A ring in the gripper's half of a tool changer is what the robot's lock takes hold of. Depths (mm) run from its mating face; angles are seen on that face.

- It lies in an Ø96 aluminium recess with its floor 11 deep. The aluminium's face stands 0.15 back, so that the halves meet on steel. Six M5 screws come from behind at R42, from 45°; a Ø6 dowel stands at R42, 135°, up to depth 1.
- The robot's boss is Ø59.9 with an R1.2 root. Ø12 balls in it, every 60° from 0°, end at R27.16, centred 13 deep, and must draw the ring towards the robot.
- Pins, Ø5.99 with Ø4 tips, enter at R41, 80° and 265°. They must fix position and angle without jamming through small errors in their spacing.
- The robot may arrive 1 mm off.
- Clamping 4,500 N; each pin pushes 2,880 N sideways.
- 150,000 changes a year; 1,500 rings a year.

Balls slide into this ring under load at every change, so it is 440C. It is turned from tube, drilled, tapped and milled soft, then hardened and ground.

Six seats are cut into the back edge, sloped at 40°. Without friction, each newton of pull then needs only tan 40° = 0.84 N of outward push. Each seat is a Ø15.875 groove, which wraps round the 12 mm ball and spreads its load better than a flat slope. The locked balls touch 1 mm outside the bore. An R1.5 blend lets them ride in from the bore without meeting a sharp edge.

The Ø60 bore opens in a 2.2 × 45° mouth, which guides the boss and clears its root.

The socket at 80° is round, Ø6. The one at 265° is 0.2 longer towards the first, so it fixes only the angle and spacing errors cannot jam the pins. Both have 0.5 chamfers. The M5 threads go right through the 11 mm thickness.

The model, in FreeCAD:

```python
"""Locking ring."""

import FreeCAD as App
import Part
from FreeCAD import Vector
from math import cos, radians, sin, tan

M5 = 5
EDGE = 0.5
BREAK = 0.3
FLANGE_D, FLANGE_T, SEAT_PLAY = 96, 11, 0.04
DOWEL_D = 6
DOWEL_PLAY = 0.02
BOSS_D = 60
BOSS_PLAY = 0.1
BALL_D = 12
BALL_Z = 13
BALL_ANGLES = range(0, 360, 60)
CAM_Z = 9.5
CAM_FACE_D = 36.8
CAM_RIDGE_D = 42.5
CAM_REVERSE = 10
CAM_WAIST_D = 41.5
CAM_TAPER = 12
PIN_R = 41
PIN_ANGLES = (100, 275)
PIN_D = 6
RIDGE_Z = (CAM_FACE_D - CAM_RIDGE_D) / 2
WAIST_Z = RIDGE_Z - (CAM_RIDGE_D - CAM_WAIST_D) / 2 / tan(radians(CAM_REVERSE))
LOCKED = 10.5  # the cam's stroke when the balls meet their seats
BALL_LOCKED_R = CAM_WAIST_D / 2 + BALL_D / 2 / cos(radians(CAM_TAPER)) + (CAM_Z + LOCKED + WAIST_Z - BALL_Z) * tan(radians(CAM_TAPER))
RING_MOUTH, RING_SCREW_R, RING_SCREW_ANGLES, RING_DOWEL_ANGLE = 2.2, 42, range(45, 405, 60), 135
SEAT_D, SEAT_SLOPE, SEAT_BLEND = 15.875, 40, 1.5  # ball seats in the ring's back edge
SOCKET_SLOT = 0.2  # the second socket is this much longer toward the first, so that it sets the angle only


def polar(radius, angles, z=0):
    return [Vector(radius * cos(radians(a)), radius * sin(radians(a)), z) for a in angles]


def mirrored(angles):
    return [180 - a for a in angles]


def turned(profile):
    """A solid of revolution from (diameter, z) corners."""
    points = [Vector(d / 2, 0, z) for d, z in profile]
    section = Part.Face(Part.makePolygon(points + points[:1]))
    return section.revolve(Vector(0, 0, 0), Vector(0, 0, 1), 360)


def hole(radius, point):
    """A cylinder through the flange's thickness."""
    return Part.makeCylinder(radius, FLANGE_T, point - Vector(0, 0, FLANGE_T))


FLANGE = FLANGE_D - SEAT_PLAY
BOSS = BOSS_D - BOSS_PLAY
FLANGE_RIM = [(FLANGE - 2 * EDGE, -FLANGE_T), (FLANGE, EDGE - FLANGE_T), (FLANGE, -BREAK), (FLANGE - 2 * BREAK, 0)]
SEAT_RISE, SEAT_RUN = sin(radians(SEAT_SLOPE)), cos(radians(SEAT_SLOPE))
SEAT_R, SEAT_Z = BALL_LOCKED_R - (SEAT_D - BALL_D) / 2 * SEAT_RISE, -BALL_Z - (SEAT_D - BALL_D) / 2 * SEAT_RUN
SEAT_EDGE = (BOSS / 2 - BALL_LOCKED_R - BALL_D / 2 * SEAT_RISE) / SEAT_RUN
SEAT = [(SEAT_D + 2 * SEAT_BLEND * SEAT_RUN, SEAT_EDGE - SEAT_BLEND * SEAT_RISE), (SEAT_D, SEAT_EDGE), (SEAT_D, BALL_D / 2)]
SOCKETS, SLOT_ANGLE = polar(PIN_R, mirrored(PIN_ANGLES)), sum(mirrored(PIN_ANGLES)) / 2 + 90

ring = turned([*FLANGE_RIM, (BOSS_D + 2 * RING_MOUTH, 0), (BOSS_D, -RING_MOUTH), (BOSS_D, -FLANGE_T)])

# Ball seats
seat = turned([(0, SEAT[0][1]), *SEAT, (0, SEAT[-1][1])])
seat = seat.makeFillet(SEAT_BLEND, [e for e in seat.Edges if abs(e.CenterOfMass.z - SEAT_EDGE) < 1e-4])
tilt = App.Placement(Vector(SEAT_R, 0, SEAT_Z), App.Rotation(Vector(0, 1, 0), 90 + SEAT_SLOPE))
for angle in BALL_ANGLES:
    turn = App.Placement(Vector(0, 0, 0), App.Rotation(Vector(0, 0, 1), angle))
    ring = ring.cut(seat.transformed((turn * tilt).toMatrix()))

# Pin sockets, the second one a slot
x, y = SOCKET_SLOT / 2, PIN_D / 2
outline = Part.Wire([
    Part.LineSegment(Vector(-x, -y, 0), Vector(x, -y, 0)).toShape(),
    Part.Arc(Vector(x, -y, 0), Vector(x + y, 0, 0), Vector(x, y, 0)).toShape(),
    Part.LineSegment(Vector(x, y, 0), Vector(-x, y, 0)).toShape(),
    Part.Arc(Vector(-x, y, 0), Vector(-x - y, 0, 0), Vector(-x, -y, 0)).toShape(),
])
slot = Part.Face(outline).extrude(Vector(0, 0, -FLANGE_T))
slot.Placement = App.Placement(SOCKETS[1], App.Rotation(Vector(0, 0, 1), SLOT_ANGLE))
ring = ring.cut(slot)
ring = ring.cut(hole(PIN_D / 2, SOCKETS[0]))
for point in SOCKETS:
    ring = ring.cut(Part.makeCone(PIN_D / 2 - EDGE, PIN_D / 2 + EDGE, 2 * EDGE, point - Vector(0, 0, 2 * EDGE)))

# Screw and dowel holes
for point in polar(RING_SCREW_R, RING_SCREW_ANGLES):
    ring = ring.cut(hole(M5 / 2, point))
for point in polar(RING_SCREW_R, [RING_DOWEL_ANGLE]):
    ring = ring.cut(hole((DOWEL_D + DOWEL_PLAY) / 2, point))

result = ring
Part.show(result)
```
